- Holds four cable sockets under a window in a robot's forearm, so that a fitter can unplug the wrist motors by hand.
- Datum: midway between two M4 threads in the window's outer floor. The threads lie at z ±32; x runs forward, depth inward.
- Window, at the outer floor: x −22.7 to +34.7, z ±25.7.
- Sockets: all face forward, centred 19 mm inward of the datum. Two power sockets, 10 mm deep by 9 mm high, at z −18 and −6; two encoder sockets, 8 × 7 mm, at z +6 and +18.
- Each socket's collar and barbs snap over a wall 10 mm thick, from x −5 to +5.
- Load: plugging by hand. Dry, closed room.
- 300 a year.

Four rectangular holes of two sizes in a small block would need a mould with cores. For 300 a year I print it in PA12, which is tough enough for snap-in sockets.

A bridge 4 mm thick and 10 mm wide spans the window and takes the two M4 screws. From it a block, 50 mm long, hangs through the 51.4 mm opening with 0.7 mm to spare at each end.

The block is 10 mm thick, to suit the collars and barbs. Its holes are 0.2 mm larger than the sockets. At 12 mm pitch, 2.8 mm of wall remains between the two power sockets, and about 3 mm lies on their inner side. Plugging pushes each collar against the block, so the barbs only hold against pulling.

CAD program (CadQuery, mm):

```python
"""Plug holder. The brief's datum lies at x 785, y 75, z 30 here, and inward is -y."""

import cadquery as cq

FORK_FLOOR = (-68, 75)  # y of the outer floors on the forearm's two sides; the window is in the second
FORK_LEADS = ("J6 power", "J5 power", "J5 encoder", "J6 encoder")
WRIST_PLUGS = {"power": (10, 9), "encoder": (8, 7)}  # along y and z
PLUG_X, PLUG_Y, PLUG_Z, PLUG_PITCH = 796, 56, 12, 12
SOCKET_L = 18
SOCKET_COLLAR = 6
HAND_WINDOW, PLUG_HOLDER = (762, 820, 4, 56), (10, 4, 3)  # from and to in x and z, before the draft; the holder's width, its bridge's thickness and the wall on the power sockets' inner side
CLEAR = {4: 4.5}


def make_plug_holder():
    (width, bridge, wall), floor = PLUG_HOLDER, FORK_FLOOR[1]
    x = PLUG_X - SOCKET_COLLAR - width / 2
    z0, z1 = HAND_WINDOW[2:]
    middle = (z0 + z1) / 2
    pitch = z1 - z0 + 12  # between the two screws

    # The bridge across the window, with its clearance holes
    part = (
        cq.Workplane("XZ", origin=(x, floor, middle))
        .slot2D(pitch + width, width, 90)
        .pushPoints([(0, -pitch / 2), (0, pitch / 2)])
        .circle(CLEAR[4] / 2)
        .extrude(-bridge)
    )

    # The block that reaches inward round the sockets
    inner = PLUG_Y - WRIST_PLUGS["power"][0] / 2 - wall
    block = (
        cq.Workplane("XY", origin=(x, (inner + floor + 1) / 2, middle))
        .box(width, floor + 1 - inner, z1 - z0 - 2)
        .edges("|X and <Y")
        .fillet(1)
    )
    part = part.union(block)

    for i, name in enumerate(FORK_LEADS):
        size_y, size_z = WRIST_PLUGS[name.split()[-1]]
        socket = (
            cq.Workplane("XY", origin=(PLUG_X - SOCKET_L / 2, PLUG_Y, PLUG_Z + PLUG_PITCH * i))
            .box(SOCKET_L, size_y + 0.2, size_z + 0.2)
            .edges("|X")
            .fillet(1.6)
        )
        part = part.cut(socket)
    return part


result = make_plug_holder()
```
